At the closed end of an indoor busway, five bars on edge must be kept off the steel cap and covers, with at least 8 mm of clearance and 14 mm of creepage, also after their plastic sleeves have charred at 750 °C. Measured from the cap's outer face, the cap's inside is at 1.5 mm, the sleeves end at 25 mm, the copper starts at 40 mm, and two M6 bolts cross at 52 mm, 32.5 mm above and below the bars' axis; the sleeved stack is 52.7 mm high, the covers' inner faces are 101 mm apart, and fire board begins at 65.1 mm. Springs press the side webs onto the stack, which may be as thin as 26.35 mm, and this part must take none of that force; 2,000 are needed a year.

A fork closes round the bars' tails: its back stands between them and the cap, and its two arms between them and the covers. One moulding so shields three sides and hangs on the two bolts already there.

It is 26.2 mm wide, 0.15 mm under the thinnest stack, so the springs, when set, press on the bars and not on the fork. The slot starts 24.7 mm from the cap's outer face, just clear of the sleeves, and leaves 0.3 mm above and below the stack.

The material is glass-filled thermoset (BMC), since a thermoplastic would melt in the fire. At 750 °C its polyester resin chars too, and leaves a weak body of glass and mineral, so the 14 mm of creepage can't be counted on over the fork's surface by then. Before the fork goes into production, a fire test of the whole section under voltage must show that it still insulates. It is compression moulded, and cored from both sides to a middle web 4 mm thick with walls of about 4 mm, which avoids a solid block 26 mm thick. Round the bolts it stays solid. The mould parts in the middle of the web, with 1° of draft to each side.

The model, in FreeCAD:

```python
"""End insulator. A cored fork round the bars' tails, which keeps them off the cap and the covers."""

import math

import FreeCAD as App
import Part
from FreeCAD import Vector

SHEET = 1.52  # 16 gauge
M6_CLEAR = 6.6
HEIGHT = 104
COVER_INSIDE = HEIGHT / 2 - SHEET
BAR_H = 50.8  # 2 inch flat
BAR_START = 40
TAP_X = 354
MICA = 0.3  # tape of 0.15, half-lapped, as wound
SLEEVE = 0.65  # as shrunk onto the taped bar, from a tube of 45 x 0.5
SLEEVE_TAIL = 15  # past the bar's tail: 31 of creepage from pole to pole, even if the seal opens
INSULATION = MICA + SLEEVE
STACK_TOP = BAR_H / 2 + INSULATION
BULGE_LENGTH = 250
BULGE_FOOT = 26
DRAFT = 1
PACKING_H = COVER_INSIDE - STACK_TOP
PACKING_PLAY = 0.3
BMC_WALL = 4
BMC_R = 2
TIE_PITCH = 82
TIE_Z = 32.5
BULGE_TIE = (BULGE_LENGTH + BULGE_FOOT) / 2
TIE_X = sorted(TAP_X + side * (BULGE_TIE + n * TIE_PITCH) for side in (-1, 1) for n in range(3))
INSULATOR_TIE_X = TIE_X[0]
BLOCK_L = BULGE_FOOT
INSULATOR_W = 26.2  # under the thinnest stack
INSULATOR_START = 2
INSULATOR_END = INSULATOR_TIE_X + BLOCK_L / 2


def tie_places(stations):
    return [(x, z) for z in (-TIE_Z, TIE_Z) for x in stations]


def outline(corners, y):
    """Closed wire at y through square corners, each given as (x, z, radius)."""
    points = [Vector(x, y, z) for x, z, _ in corners]
    edges = []
    starts = []
    ends = []
    for i, p in enumerate(points):
        r = corners[i][2]
        starts.append(p + (points[i - 1] - p).normalize() * r)
        ends.append(p + (points[(i + 1) % len(points)] - p).normalize() * r)
    for i, p in enumerate(points):
        edges.append(Part.LineSegment(ends[i - 1], starts[i]).toShape())
        r = corners[i][2]
        if r > 0:
            centre = starts[i] + ends[i] - p
            middle = centre + (p - centre).normalize() * r
            edges.append(Part.Arc(starts[i], middle, ends[i]).toShape())
    return Part.Wire(edges)


throat = BAR_START - SLEEVE_TAIL - PACKING_PLAY
boss = M6_CLEAR / 2 + BMC_WALL
back = INSULATOR_START + BMC_WALL
slope = math.tan(math.radians(DRAFT))


def fork(y):
    inset = y * slope
    left = INSULATOR_START + inset
    right = INSULATOR_END - inset
    root = throat - inset
    top = COVER_INSIDE - PACKING_PLAY - inset
    gap = STACK_TOP + PACKING_PLAY + inset
    r = BMC_R - inset
    return outline(
        [
            (left, -top, r),
            (right, -top, r),
            (right, -gap, r),
            (root, -gap, 0),
            (root, gap, 0),
            (right, gap, r),
            (right, top, r),
            (left, top, r),
        ],
        y,
    )


def pocket(length, height, z):
    sections = []
    for depth in (0, (INSULATOR_W - BMC_WALL) / 2):
        inset = depth * slope
        left = back + inset
        right = back + length - inset
        half = height / 2 - inset
        r = BMC_R - inset
        corners = [(left, z - half, r), (right, z - half, r), (right, z + half, r), (left, z + half, r)]
        sections.append(outline(corners, INSULATOR_W / 2 - depth))
    return Part.makeLoft(sections, True, True)


insulator = Part.makeLoft([fork(0), fork(INSULATOR_W / 2)], True, True)

cores = [pocket(throat - BMC_WALL - back, 2 * STACK_TOP, 0)]
for side in (-1, 1):
    z = side * (STACK_TOP + COVER_INSIDE) / 2
    cores.append(pocket(INSULATOR_TIE_X - boss - back, PACKING_H - 2 * BMC_WALL, z))

for x, z in tie_places([INSULATOR_TIE_X]):
    cores.append(
        Part.makeCone(
            M6_CLEAR / 2,
            M6_CLEAR / 2 + INSULATOR_W / 2 * slope,
            INSULATOR_W / 2,
            Vector(x, 0, z),
            Vector(0, 1, 0),
        )
    )

for core in cores:
    insulator = insulator.cut(core)

insulator = insulator.fuse(insulator.mirror(Vector(0, 0, 0), Vector(0, 1, 0))).removeSplitter()

result = insulator
Part.show(result)
```
